- Upper skin of one detachable half of a drone's tailplane, ahead of the elevator.
- Datum: x outboard from the centreline, y aft from the wing's leading edge, z up from the tailplane's flat underside.
- Root at x 90: leading edge y 1160, full chord 330, greatest height 28. Tip at x 702: y 1290, 215 and 22.
- The lower skin meets it along the nose, at z 10.
- Elevator hinge axis: y 1425, z 10, over the whole span. The elevator's nose begins 0.6 behind the axis at z 10, and falls back at 28 degrees above and below that.
- Ribs bonded underneath: root, x 140, 320, 500 and tip. A web closes the rear, just ahead of the hinge.
- Servo and fittings are reached from below.
- Air load on this half: about 90 N at 30 m/s.
- Rain and sun; 150 needed a year.

A large, light and smooth curved face is wanted, so this is a glass fabric sandwich: a thin cloth at 45 degrees on each side of 1 mm of foam, 1.2 mm in all. It is laid up in a female mould, cured under vacuum, trimmed and painted white.

The face follows a standard four-digit thickness curve over the flat underside. It is lofted straight from root to tip, so simple flat ribs fit under it.

The shell is trimmed 0.6 mm ahead of the hinge axis. With the elevator's own 0.6 mm, that leaves 1.2 mm at the axis's height. From there the elevator's nose falls back at 28 degrees, for its throw, so at this skin, 8 to 9 mm higher, the slot is 5 to 6 mm wide along the whole span. The web behind the ribs holds this free edge.

All access is from below, so this skin has no openings. It stays closed to rain, and the torsion box loses no stiffness on this side.

CAD program (CadQuery, mm):

```python
"""Port tailplane upper shell."""

import math
import cadquery as cq

BOND = 0.1  # glue line
SKIN = 1.2
EDGE = 2 * SKIN + BOND  # trailing edges
HINGE_Z, HINGE_GAP = 10, 0.6  # hinge axes over the flat face; half of the gap at their height
ELEVATOR_Y, FIN_X = 1425, 702
# x, leading edge, chord, heights of crest, nose and tail edge
TAIL_ROOT = (90, 1160, 330, 28, HINGE_Z, HINGE_Z - EDGE / 2)
TAIL_TIP = (FIN_X, 1290, 215, 22, HINGE_Z, HINGE_Z - EDGE / 2)


def crest(f, u):
    """The point of the curved face at u of the chord: the NACA four-digit thickness form over a flat bottom."""
    x, le, chord, top, nose, tail = f
    form = 2.969 * math.sqrt(u) - 1.26 * u - 3.516 * u ** 2 + 2.843 * u ** 3 - 1.036 * u ** 4
    base = nose + (tail + EDGE - nose) * u
    return cq.Vector(le + chord * u, base + (top - base) * form)


def inside(f, u, wall, beside):
    """The point that lies a wall under the crest; beside is the next foil, where the face leans along the span."""
    t = math.sqrt(u)
    run = (crest(f, (t + 1e-4) ** 2) - crest(f, max(t - 1e-4, 0) ** 2)).normalized()
    inward = cq.Vector(run.y, -run.x) if u else cq.Vector(1, 0)
    lean = (crest(beside, u) - crest(f, u)).dot(inward) / (beside[0] - f[0])
    return crest(f, u) + inward * (wall * math.hypot(1, lean))


def section(f, beside):
    """The upper shell's outline, from the nose to the tail edge and back."""
    roots = [k / 12 for k in range(13)]
    outer, inner = ([inside(f, t * t, wall, beside) for t in roots] for wall in (0, SKIN))
    return (
        cq.Workplane("YZ", origin=(f[0], 0, 0))
        .spline(outer, parameters=roots)
        .lineTo(inner[-1].x, inner[-1].y)
        .spline(inner[::-1], parameters=roots)
        .close()
        .val()
    )


shell = cq.Solid.makeLoft([section(TAIL_ROOT, TAIL_TIP), section(TAIL_TIP, TAIL_ROOT)], True)

# What the fixed surface leaves free for the moving one
cut_out = cq.Workplane(origin=(TAIL_ROOT[0] - 5, ELEVATOR_Y - HINGE_GAP, HINGE_Z - 60)).box(
    FIN_X - TAIL_ROOT[0] + 10, 200 + HINGE_GAP, 120, centered=False
)

result = cq.Workplane(obj=shell).cut(cut_out)
```
